Two of these blades make a drone propeller that turns anticlockwise, seen from above, and fold back for transport. Each swings on a 7.8 mm steel bush 22.5 mm from the rotor's axis, between washers 16 mm across that leave 8 mm of height; towards the axis there is 12.5 mm of room from the pivot before screw heads are in the way. The tip runs at 305 mm radius. At 6,500 rpm the pair should lift 118 N for no more than 3 N m, and in a heavy hover, near 3,200 rpm, about 29 N. Expect rain and grit, and a yearly run of 3,000.

A twisted, tapering blade in this quantity is a moulding job, and PA6-GF30 gives the stiffness. The section is a cambered NACA four-digit profile. The chord goes from 41 mm near the root to 10 mm at the tip, and the pitch from 18° to 8°. I estimate 118 N at 2.8 N m, to be tested.

The trailing edge is 0.6 mm over most of the span, since a thinner one wouldn't fill reliably.

At full speed I estimate that the blade pulls on its pivot with 1.5 kN. The eye is 23 mm across with an 8 mm bore, so about 104 mm² carries that at 14 MPa on average, and more at the bore's edge. The eye has its full 8 mm only within a 15 mm boss under the washers. Beyond that it is 6 mm, so that it doesn't freeze with voids.

The heel is cut flat 11.2 mm behind the pivot, as a land for the gate.

The part in CadQuery (millimetres):

```python
"""Blade CCW. The origin is in the middle of the pivot's bore, 22.5 mm from the rotor's axis; x points to the tip and z up."""

from math import radians, sqrt, tan
import cadquery as cq

PROP_R = 305
PIVOT_R = 22.5
BLADE_T, BLADE_EYE_R, BLADE_HEEL = 8, 11.5, 11.2
BLADE_BOSS_R, BLADE_WEB = 7.5, 6  # the eye has its full thickness only round the bore, or it would freeze with voids
BLADE_BORE = 8
BLADE_EDGE = 0.6  # a thinner trailing edge doesn't fill in glass-filled nylon
BLADE_ROOT = [(3, 9.5, -9.5, 0, 5.6, 4.2, 0), (14, 9.5, -10, 2, 5.6, 3.4, 0), (29, 9.5, -17, 13, 5.2, 1.2, 3), (47, 10, -29, 18, 4.4, BLADE_EDGE, 5.5)]
BLADE_SPAN = [BLADE_ROOT[-1], (105, 10, -23, 15, 3.8, BLADE_EDGE, 5.5), (165, 9, -17, 12, 3.1, BLADE_EDGE, 5.5), (225, 7.5, -10.5, 10, 2.3, BLADE_EDGE, 5.5), (PROP_R - PIVOT_R, 6, -4, 8, 1.4, BLADE_EDGE, 4.5)]
CAMBER_AT, THICKEST_AT, SECTION_STEPS = 0.4, 0.3, 10  # a NACA four-digit section


def slope(angle):
    return tan(radians(angle))


def mean_line(row, f):
    """The point (y, z) of a section's mean line at the share f of its chord."""
    _, lead, trail, pitch, _, _, camber = row
    y, arch = lead + (trail - lead) * f, 1 - ((f - CAMBER_AT) / (CAMBER_AT if f < CAMBER_AT else 1 - CAMBER_AT)) ** 2
    return y, y * slope(pitch) + (lead - trail) * camber / 100 * arch


def aerofoil(row):
    """A blade's section: one curve from the trailing edge over the back, round the nose and along the face."""
    thick, edge = row[4:6]
    points = []
    for k in range(-SECTION_STEPS, SECTION_STEPS + 1):
        f = (k / SECTION_STEPS) ** 2
        full = 2.969 * sqrt(f) - 1.26 * f - 3.516 * f**2 + 2.843 * f**3 - 1.036 * f**4
        half = (thick * full + edge * (1 - full) * (f > THICKEST_AT)) / 2
        y, z = mean_line(row, f)
        points.append((y, z + (half if k < 0 else -half)))
    section = cq.Workplane("YZ", origin=(row[0], 0, 0))
    return section.spline(points, parameters=list(range(len(points)))).close().val()


def make_blade_ccw():
    root = cq.Workplane(obj=cq.Solid.makeLoft([aerofoil(row) for row in BLADE_ROOT]))
    span = cq.Workplane(obj=cq.Solid.makeLoft([aerofoil(row) for row in BLADE_SPAN]))

    r, edge = BLADE_EYE_R, BLADE_T / 2
    half = [(0, edge), (BLADE_BOSS_R - 0.2, edge), (BLADE_BOSS_R, BLADE_WEB / 2), (r - 0.2, BLADE_WEB / 2)]
    profile = [(x, -z) for x, z in half] + [(r, 0)] + half[::-1]
    eye = cq.Workplane("XZ").polyline(profile).close().revolve(360, (0, 0), (0, 1))

    bore = cq.Workplane("XY").circle(BLADE_BORE / 2).extrude(edge, both=True)
    heel = cq.Workplane("YZ", origin=(-BLADE_HEEL, 0, 0)).rect(2 * r, 2 * r).extrude(-1)  # a land for the gate
    return root.union(span).union(eye).cut(bore).cut(heel)


result = make_blade_ccw()
```
